- Joins the elbow motor of a welding robot to its reducer and seals the gear room between them.
- Datum: the rear face of the reducer's case flange, on its axis.
- Reducer: body 144 mm, ending 26 mm from the datum; flange 190 mm, twelve M8 screws on 172 mm that pass on into the elbow housing.
- Housing: seat at 14 mm, bore 158 mm.
- Motor: face at 54 mm, 100 mm square, spigot 95 mm and 5 mm high, four M6 on 115 mm.
- The input gear's 40 mm hub turns at up to 4,500 rpm in a 40 x 55 x 8 lip seal and must draw out with the motor.
- Grease goes in and out on opposite sides with the motor in place. None may reach the motor.
- Peak reducer torque 1,490 N m. 400 needed yearly.

Three registers must share one axis here: 144 mm on the reducer, 158 mm in the housing and 95 mm for the motor. A grey iron casting, turned all over, gives that.

The flange is 14 mm thick and is clamped by the reducer's own twelve screws; at peak torque each passes 1,490/0.086/12 = 1.4 kN. The floor stands 3 mm clear of the reducer's end. It is 25 mm thick under the motor's face, so the 15 mm deep M6 threads stay blind and dry.

The lip seal is fitted from the grease side. The opening beyond it is 48 mm, so the 40 mm hub passes with the motor. Any grease that gets past the lip meets a groove, 7 mm wide and 8 mm deep, which leads it out beyond the motor's flange.

Two M10 x 1 ports lie opposite each other, 63 mm from the axis. That is outside the motor's flats, so both plugs can be reached with the motor on.

CAD program (FreeCAD, mm):

```python
"""Small motor base. z runs from the reducer's output face toward the motor; the datum, the rear face of the case flange, lies at z = 41."""

import math

import FreeCAD as App
import Part
from FreeCAD import Vector

LEAD_IN = 0.5
PITCH = {3: 0.5, 4: 0.7, 5: 0.8, 6: 1, 8: 1.25, 10: 1.5, 12: 1.75, 16: 2}
CLEAR = {3: 3.4, 4: 4.5, 5: 5.5, 6: 6.6, 8: 9, 10: 11, 12: 13.5, 16: 18}
FINE = {8: 1, 10: 1, 12: 1.5, 16: 1.5, 25: 1.5}
POINT = 140  # drill point
WIDE_PLAY = 0.12
SMALL_RV = {"body": 144, "flange": 190, "pcd": 172, "bolt": 8, "bolts": 12, "cup": 158}  # the elbow's reducer
RV_BACK = 41
BASE_SEAT, BASE_FLOOR, BASE_FACE = 55, 70, 95  # motor base: back of its flange, floor, motor face
INPUT_SEAL = (55, 8)
U_SERVO = {"flange": 100, "spigot": 95, "pcd": 115, "bolt": 6}  # 1.0 kW


def ring(z, pcd, count, start=0):
    angles = [math.radians(start + 360 * k / count) for k in range(count)]
    return [Vector(pcd / 2 * math.cos(a), pcd / 2 * math.sin(a), z) for a in angles]


def profile(*points):
    """Half a section about the z axis, from (r, z) or (r, z, chamfer)."""
    corners = [Vector(r, 0, z) for r, z in chamfered(points)]
    return Part.Face(Part.makePolygon(corners + corners[:1]))


def chamfered(points):
    out = []
    for a, p, b in zip(points[-1:] + points, points, points[1:] + points[:1]):
        if len(p) > 2:
            for q in (a, b):
                t = p[2] / math.dist(p[:2], q[:2])
                out.append((p[0] + (q[0] - p[0]) * t, p[1] + (q[1] - p[1]) * t))
        else:
            out.append(p)
    return out


def spun(*points):
    return profile(*points).revolve(Vector(0, 0, 0), Vector(0, 0, 1), 360)


def drill_shape(d, depth):
    return [(d / 2, -depth), (0, -depth - d / 2 / math.tan(math.radians(POINT / 2)))]


def drill(d, depth):
    return spun((0, 0), (d / 2, 0), *drill_shape(d, depth))


def tap(d, depth, pitch):
    core, deep = d - pitch, depth + 3 * pitch
    return spun((0, 0), (d / 2, 0), (d / 2, -depth), (core / 2, -depth), *drill_shape(core, deep))


def pocket(start, end, r, depth):
    a, b, c, d = [Vector(x, y, -depth) for x, y in ((start, -r), (end, -r), (end, r), (start, r))]
    wire = Part.Wire([
        Part.LineSegment(a, b).toShape(),
        Part.Arc(b, Vector(end + r, 0, -depth), c).toShape(),
        Part.LineSegment(c, d).toShape(),
        Part.Arc(d, Vector(start - r, 0, -depth), a).toShape(),
    ])
    return Part.Face(wire).extrude(Vector(0, 0, depth + 1))


def machine(piece, cuts):
    """Takes the features from the part that is being built."""
    for tool, places in cuts.values():
        piece = piece.cut([tool.translated(place) for place in places])
    return piece


def case_ring(rv, z):
    return ring(z, rv["pcd"], rv["bolts"], 180 / rv["bolts"])


C = LEAD_IN


def motor_base_section(rv, servo):
    body, flange, spigot = rv["body"] / 2, rv["flange"] / 2, servo["spigot"] / 2
    cup, seal = (rv["cup"] - WIDE_PLAY) / 2, INPUT_SEAL[0] / 2
    return [
        (body, RV_BACK, C),
        (flange, RV_BACK, 1),
        (flange, BASE_SEAT, C),
        (cup, BASE_SEAT),
        (cup, BASE_FACE, 1),
        (spigot, BASE_FACE, C),
        (spigot, BASE_FACE - 6),
        (24, BASE_FACE - 6),
        (24, BASE_FLOOR + INPUT_SEAL[1]),
        (seal, BASE_FLOOR + INPUT_SEAL[1]),
        (seal, BASE_FLOOR, C),
        (body, BASE_FLOOR),
    ]


def grease_ports(rv, servo):
    """Two, beside the motor's flats and clear of its plugs."""
    return ring(BASE_FACE, (servo["flange"] + rv["cup"]) / 2 - 3, 2)


def motor_base_cuts(rv, servo):
    groove = pocket(22, servo["flange"] / 2 + 9, 3.5, 8).rotated(Vector(0, 0, 0), Vector(0, 0, 1), -70)
    return {
        "case screws": (drill(CLEAR[rv["bolt"]], BASE_SEAT - RV_BACK + 1), case_ring(rv, BASE_SEAT)),
        "motor screws": (tap(servo["bolt"], 15, PITCH[servo["bolt"]]), ring(BASE_FACE, servo["pcd"], 4, 45)),
        "grease ports": (tap(10, 10, FINE[10]), grease_ports(rv, servo)),
        "grease ways": (drill(6, BASE_FACE - BASE_FLOOR + 1), grease_ports(rv, servo)),
        "weep groove": (groove, [Vector(0, 0, BASE_FACE)]),  # what passes the seal runs out here, not into the motor
    }


section = motor_base_section(SMALL_RV, U_SERVO)
cuts = motor_base_cuts(SMALL_RV, U_SERVO)

piece = machine(spun(*section), cuts)

result = piece.removeSplitter()
Part.show(result)
```
